This is the cylindrical wall of a chamber in which wafers are rinsed with deionized water and dried with nitrogen at 15 to 90 °C. The chamber's axis lies nearly level. Measure from the wall's mouth end.

- Mouth end: stands on the floor of a socket 304.6 mm in diameter and 3 mm deep, in a ring with a 300 mm bore. The bores must run on flush.
- Far end, at 250 mm: butts against a closing end, 300 mm inside and 304 mm outside at its edge.
- Two waste stubs, 17.1 mm in diameter, are welded in radially, centred at 19 mm. One is at the bottom, the other 20° clockwise seen from the mouth.
- Worst pressure is 2.4 bar, with both stubs blocked. A stub may be pushed with 150 N, 25 mm out from the bore.
- The inside gets polished.
- 120 a year.

The two neighbours leave a 2 mm wall. At 2.4 bar its hoop stress is 0.24 x 151 / 2 = 18 MPa, far below the 145 MPa yield of 316L at 90 °C. The low-carbon grade suits a part that is welded all round and stays wet.

I laser cut the sheet, roll it and butt weld one lengthwise seam. Rolled sheet is never quite round, so the 304 mm outside has 0.6 mm of play in the socket, which then rounds it.

The stub holes are 17.3 mm, 0.2 mm over the stubs. They are drilled after rolling, because holes cut in the flat would be pulled oval.

The seam lies 80° beyond the upper stub and 100° from the bottom one. That keeps it away from the stub welds and above any standing water. The push on a stub bends the thin wall locally and still has to be tested.

The part in OpenSCAD (millimetres):

```openscad
// Shell. The lengthwise butt weld lies on +x.

$fn = 96;

BORE = 300;
WALL = 2;
R_IN = BORE / 2;
R_OUT = R_IN + WALL;
SLIP = 0.2;  // play on the diameter of a spigot in a drilled or milled hole
SOCKET_AT = 6;
GIRTH_AT = 256;
SHELL_L = GIRTH_AT - SOCKET_AT;
PORT_AT = 25;
PORTS_ANGLE = 231;
PORT_PITCH = 20;
PORT_ANGLES = [PORTS_ANGLE - PORT_PITCH / 2, PORTS_ANGLE + PORT_PITCH / 2];
SEAM_ANGLE = PORTS_ANGLE - 90;
SEAM_GAP = 0.1;
PORT_WELD_D = 17.1;
PORT_HOLE = PORT_WELD_D + SLIP;

// Where a port meets the inside of the shell; z points outward.
module port_hole(angle) {
    rotate([0, 0, SEAM_ANGLE - angle])
        translate([R_IN, 0, PORT_AT - SOCKET_AT])
            rotate([0, 90, 0])
                children();
}

module shell() {
    difference() {
        linear_extrude(height = SHELL_L)
            difference() {
                circle(r = R_OUT, $fn = 360);
                circle(r = R_IN, $fn = 360);
                translate([R_IN, 0])
                    square([4 * WALL, SEAM_GAP], center = true);
            }
        for (angle = PORT_ANGLES)
            port_hole(angle)
                cylinder(r = PORT_HOLE / 2, h = 4 * WALL, center = true);
    }
}

shell();
```
